Carries the lid lock under a centrifuge's deck. Datum: the lock shaft's axis and the machine's middle.

- Deck underside 49.5 mm above; M4 studs at ±40 and ±92, straight above the shaft.
- Shaft: 10 mm, turning 12°, with a hook at ±123. A pull on the lid lifts each hook with 138 N.
- Solenoid: seat 106.2 to the left, facing outward; M4 screws 29.5 and 57.5 behind, 22 below.
- Hook stop: M4 stud on the left, 22 behind, 6 above.
- Microswitch: against the right side's inner face; M3 screws 24.3 ahead, 10.4 below and 34.6 ahead, 32.6 below; 4 mm of fore-and-aft setting.
- Release tube: 16 mm across, axis 114.2 to the right and 44 below, ending 24 ahead.
- Right hook's finger: passes through the right side to the microswitch, 16.5 to 19.5 ahead and 30 to 38 below; as the hook turns, it sweeps back to 8 ahead and down to 41 below.
- Lid sensor: M3 studs at 58 and 74 right, 9 ahead.
- Free to 80 behind at the sides, 15 in the middle. Greased, indoors; 1,500 yearly.

All the lock's parts need fixed places relative to one shaft, so I cut every hole in one flat blank and bend it to a U. It is 2 mm DC01, laser cut and zinc plated.

The ears' outer faces lie at ±106.2 mm, as the solenoid needs. Each has a 10.25 mm hole in which the shaft turns. The web is 28 mm wide and lies flat against the deck. A pull on the lid presses it upward against the deck, so the studs only hold it in place.

Both ears run 66 mm back; the left one needs this for the solenoid, whose last hole keeps 6 mm of edge. Only the right ear reaches forward, 48 mm, for the switch and for a welded seam along the release tube. The left ear is cut back there.

The switch holes are slots 3.4 mm wide with 4 mm of travel, because the switching point has to be set on the assembled lock. Nearly all corners have 3 mm radii.

CAD program (FreeCAD, mm):

```python
"""Lock bracket. The lock shaft's axis lies at y = 80, z = 220, and the machine's middle at x = 0; x runs to the right, y to the rear, z up."""

from math import radians, tan
import FreeCAD as App
import Part
from FreeCAD import Vector

SIDES = (-1, 1)
CLEAR = {3: 3.4, 4: 4.5, 5: 5.5, 6: 6.6}
HALF = 162.5
DECK = 271
SHEET = 2
SKIN = 1.5
CEILING = DECK - SKIN
LOCK_Y, LOCK_Z, HOOK_X, HOOK_T, SWING = 80, 220, 123, 3, 12  # a short swing, as the solenoid's pull falls with its stroke
PULL_R = 22
PADDLE_Y = -18
PADDLE_Z = -52
PADDLE_H = 22
FINGER_H = 8
SHAFT_D = 10
COIL_AXIS, PLUNGER_EYE, STROKE = 16.8, 38.8, PULL_R * tan(radians(SWING))
EAR_X = HOOK_X - COIL_AXIS
SOLENOID_Y, SOLENOID_HOLES = LOCK_Y + PLUNGER_EYE + STROKE, (-14, 14)
LOCK_STUDS = [(x, LOCK_Y) for x in (-92, -40, 40, 92)]
HEEL_Z = 8
HOOK_STOP = (LOCK_Y + 22, LOCK_Z + HEEL_Z - 2)
SWITCH_HOLES = [(-11.1, 5.15), (11.1, -5.15)]
LEVER_TIP = (14.5, 9.92)
SWITCH_SETTING = 4
HOOK_SWITCH = (LOCK_Y + PADDLE_Y - HOOK_T / 2 - LEVER_TIP[1], LOCK_Z + PADDLE_Z + PADDLE_H - FINGER_H + 2 + LEVER_TIP[0])
EAR_HOLES = [(HOOK_SWITCH[0] + v, HOOK_SWITCH[1] - u) for u, v in SWITCH_HOLES]
REED = (66, 71)
REED_HOLES = [(s * 8, 0) for s in SIDES]
AXIS_Y = 235


def block(half, low, high, radius):
    """Block along y with its two upper edges rounded."""
    box = Part.makeBox(2 * half, AXIS_Y, high - low, Vector(-half, 0, low))
    edges = [e for e in box.Edges
             if abs(e.CenterOfMass.z - high) < 0.01 and abs(abs(e.CenterOfMass.x) - half) < 0.01]
    return box.makeFillet(radius, edges)


def bent(t, half, low, high):
    """Channel of a sheet t thick, open below; the inside radius of each bend is t."""
    return block(half, low, high, 2 * t).cut(block(half - t, low, high - t, t))


def ear_hole(x, y, z, radius):
    return Part.makeCylinder(radius, SHEET, Vector(x, y, z), Vector(1, 0, 0))


def ear_slot(x, y, z, length, width):
    """Slot along y, length between the centres of its ends."""
    a, r = length / 2, width / 2
    p1, p2 = Vector(x, y - a, z - r), Vector(x, y + a, z - r)
    p3, p4 = Vector(x, y + a, z + r), Vector(x, y - a, z + r)
    wire = Part.Wire([
        Part.LineSegment(p1, p2).toShape(),
        Part.Arc(p2, Vector(x, y + a + r, z), p3).toShape(),
        Part.LineSegment(p3, p4).toShape(),
        Part.Arc(p4, Vector(x, y - a - r, z), p1).toShape(),
    ])
    return Part.Face(wire).extrude(Vector(SHEET, 0, 0))


bracket = bent(SHEET, EAR_X, 170, CEILING)

outline = [(-14, 55), (-14, 0), (-32, 0), (-48, -30), (-48, -52), (-23, -52), (-23, -27), (2, -27), (8, -32), (66, -32), (66, -12), (54, 29), (14, 29), (14, 55)]
points = [Vector(-HALF, LOCK_Y + y, LOCK_Z + z) for y, z in outline]
side = Part.Face(Part.makePolygon(points + points[:1])).extrude(Vector(2 * HALF, 0, 0))
side = side.makeFillet(3, [e for e in side.Edges if e.BoundBox.XLength > HALF])
bracket = bracket.common(side)

# only the right ear reaches forward, for the switch and the guide tube
bracket = bracket.cut(Part.makeBox(3 * SHEET, 50, 120, Vector(-EAR_X - 1.5 * SHEET, LOCK_Y - 14 - 50, LOCK_Z - 60)))

holes = [ear_hole(x, LOCK_Y, LOCK_Z, SHAFT_D / 2 + 0.125) for x in (-EAR_X, EAR_X - SHEET)]
holes += [ear_hole(-EAR_X, SOLENOID_Y + y, LOCK_Z - PULL_R, CLEAR[4] / 2) for y in SOLENOID_HOLES]
holes.append(ear_hole(-EAR_X, *HOOK_STOP, 2))
holes += [ear_slot(EAR_X - SHEET, y, z, SWITCH_SETTING, CLEAR[3]) for y, z in EAR_HOLES]
holes += [Part.makeCylinder(CLEAR[4] / 2, SHEET, Vector(x, y, CEILING - SHEET)) for x, y in LOCK_STUDS]
holes += [Part.makeCylinder(1.5, SHEET, Vector(REED[0] + x, REED[1] + y, CEILING - SHEET)) for x, y in REED_HOLES]
bracket = bracket.cut(holes)

result = bracket.removeSplitter()
Part.show(result)
```
